An open sheet box on the side of a hood covers a servo motor. This item closes its front and outer end, and also the part of the hood's slot that the box leaves open.

Measured outward from the hood's side face, and back from the machine's front face:
- Box: top and bottom inner faces 99.96 apart. They run from 41 to 110 back and 123 out, with outer front corners of 3.04 radius. The back sheet's inner face is at 108.48, and its bends have an inside radius of 1.52.
- Hood slot: equally high, open from the hood's front edge at 25.5 back.
- Motor: 60 square, from 46 to 106 back, ending 89 out.
- Permanently joined to the box, then coated with it. Box sheet is 1.52 steel.
- Fine chips and drips outside; no load but handling.

Quantity: 100 a year.

Three faces in a row suggest one bent strip, so only its edges need welding. I cut it 99.96 high, but for its lip, from 1.52 mm DC01, the box's own material, and weld it between top and bottom.

It starts with a lip flat on the hood's plane, from 25.5 to 41 back. The lip is 109.96 high, so it overlaps the hood by 5 above and below the slot. A lip of the slot's own height would only meet it edge to edge, and the box's M3 screws have 0.2 play either way in their 3.4 holes, which would open a slit to drips and fine chips. The overlaps stay flat as far as 41, but the strip between them starts to bend at 39.48, so relief cuts 1.52 long part them there, and are welded shut with the joint to the box. The strip then turns outward as the front, 3.5 clear of the motor, and turns again at 123 to form the end, which runs back to the rear sheet at 108.48.

All bends are 1.52 inside. The outside is then 3.04, which follows the rounded corners of top and bottom and gives the weld an even edge to dress. The end's two rear corners have a 1.52 radius, so they fit into the box's own bends.

The part in FreeCAD (millimetres):

```python
"""Right cover front."""

import FreeCAD as App
import Part
from FreeCAD import Vector

SHEET_T = 1.52
SEAM = 0.5
BEND_R = 1.52
PLATE_T = 25
HOOD_W = 180
COVER_END = 213
COVER_H = 103
COVER_BACK = 110
COVER_FRONT = {"Right": 41, "Left": 26}
LIP_OVERLAP = 5  # on the hood, above and below its slot

HOOD_FRONT = PLATE_T + SEAM
COVER_L = COVER_END - HOOD_W / 2


def upright_edges(shape, points):
    """The edges along z that pass through the given x, y points."""
    return [
        e for e in shape.Edges
        if any(all(abs(v.X - x) < 1e-4 and abs(v.Y - y) < 1e-4 for v in e.Vertexes) for x, y in points)
    ]


side = "Right"
front = COVER_FRONT[side]
back = COVER_BACK - SHEET_T

# The right one starts with a lip, which shuts the hood's slot.
outline = [
    (0, HOOD_FRONT),
    (0, front + SHEET_T),
    (COVER_L - SHEET_T, front + SHEET_T),
    (COVER_L - SHEET_T, back),
    (COVER_L, back),
    (COVER_L, front),
    (SHEET_T, front),
    (SHEET_T, HOOD_FRONT),
]
points = [Vector(x, y, SHEET_T) for x, y in outline]
cover = Part.Face(Part.makePolygon(points + points[:1])).extrude(Vector(0, 0, COVER_H - 2 * SHEET_T))

# Inside and outside of the two bends
cover = cover.makeFillet(BEND_R, upright_edges(cover, [outline[2], outline[6]]))
cover = cover.makeFillet(BEND_R + SHEET_T, upright_edges(cover, [outline[1], outline[5]]))

# Rounded corners at the back end
corners = [e for e in cover.Edges if abs(e.CenterOfMass.y - back) < 1e-4 and abs(e.Length - SHEET_T) < 1e-4]
cover = cover.makeFillet(BEND_R, corners)

# The lip's overlaps stay flat beside the bend; the relief cuts between are drawn welded shut
overlaps = [
    Part.makeBox(SHEET_T, front - HOOD_FRONT, LIP_OVERLAP, Vector(0, HOOD_FRONT, z))
    for z in (SHEET_T - LIP_OVERLAP, COVER_H - SHEET_T)
]

result = cover.multiFuse(overlaps).removeSplitter()
Part.show(result)
```
